Behind a small service hatch in a robot's skirt sits the main switch. Design what holds it.

- Datum: the top of the chassis plate, and the robot's vertical axis. The hatch side is "front".
- The switch needs a standard 22 mm panel hole, centred 46 mm above the plate, with its panel face 210 mm from the axis.
- The plate has M4 threads at ±25 mm from the middle, 198 mm from the axis.
- The hatch has no latch. Two 6 mm magnets on its back, at ±26 mm and 77 mm high, end at the same 210 mm from the axis and must find something to hold to.
- A deck lies 97 mm above the plate.
- A thumb pushes the switch with up to 50 N.
- Indoor air, some damp from mopping.
- 1,500 a year.

The magnets decide the material: the panel has to be magnetic steel, so aluminium and plastic are out. An L of 2 mm DC01, laser-cut and bent once, gives the switch face and the foot in one piece.

The face is 68 mm wide and 87 mm high. That puts steel behind both magnets with 5 mm or more to spare at the sides, and leaves 10 mm under the deck. The foot runs 20 mm inward, with two 4.5 mm holes 12 mm behind the face, over the plate's threads.

The switch hole is 22.5 mm. A 50 N push 46 mm above the plate is 2.3 N m. The weakest section is across the foot's screw holes: 59 × 2²/6 = 39 mm³, so 59 MPa, which the sheet bears without setting. Zinc plating keeps off rust and is thin enough to leave the magnets their pull.

CAD program (FreeCAD, mm):

```python
"""Switch panel. Built facing the front, with its origin on the robot's axis."""

import math
import FreeCAD as App
import Part
from FreeCAD import Vector

CASTER_H = 95
CHASSIS_Z = CASTER_H
CHASSIS_T = 6
CHASSIS_TOP = CHASSIS_Z + CHASSIS_T
PANEL_R, PANEL_W, PANEL_H, SWITCH_Z, SWITCH_D = 210, 68, 87, 147, 22  # behind the hatch
SHEET = 2
LEG = 20
LEG_HOLE = 12
CLEAR_M4 = 4.5
X, Y = Vector(1, 0, 0), Vector(0, 1, 0)
SIDES = (-1, 1)


def folded(t, height, leg):
    """The section of bent sheet: an upright and a leg with their outer corner at the origin, the inside radius is t."""
    def bend(r):
        """The middle of the bend's arc with radius r."""
        d = 2 * t - r * math.sqrt(0.5)
        return Vector(0, d, d)

    top, outer_1, outer_2 = Vector(0, 0, height), Vector(0, 0, 2 * t), Vector(0, 2 * t, 0)
    end, end_top = Vector(0, leg, 0), Vector(0, leg, t)
    inner_1, inner_2, top_back = Vector(0, 2 * t, t), Vector(0, t, 2 * t), Vector(0, t, height)
    # the bend's centre is 2 * t from both outer faces
    outside = Part.Arc(outer_1, bend(2 * t) , outer_2)
    inside = Part.Arc(inner_1, bend(t), inner_2)
    edges = [
        Part.LineSegment(top, outer_1).toShape(),
        outside.toShape(),
        Part.LineSegment(outer_2, end).toShape(),
        Part.LineSegment(end, end_top).toShape(),
        Part.LineSegment(end_top, inner_1).toShape(),
        inside.toShape(),
        Part.LineSegment(inner_2, top_back).toShape(),
        Part.LineSegment(top_back, top).toShape(),
    ]
    return Part.Face(Part.Wire(edges))


PANEL_FEET = [(s * 25, LEG_HOLE - PANEL_R) for s in SIDES]

section = folded(SHEET, PANEL_H, LEG).translated(Vector(-PANEL_W / 2, -PANEL_R, 0))
panel = section.extrude(X * PANEL_W)
panel = panel.cut(Part.makeCylinder((SWITCH_D + 0.5) / 2, SHEET, Vector(0, -PANEL_R, SWITCH_Z - CHASSIS_TOP), Y))
for x, y in PANEL_FEET:
    panel = panel.cut(Part.makeCylinder(CLEAR_M4 / 2, SHEET, Vector(x, y, 0)))

result = panel
Part.show(result)
```
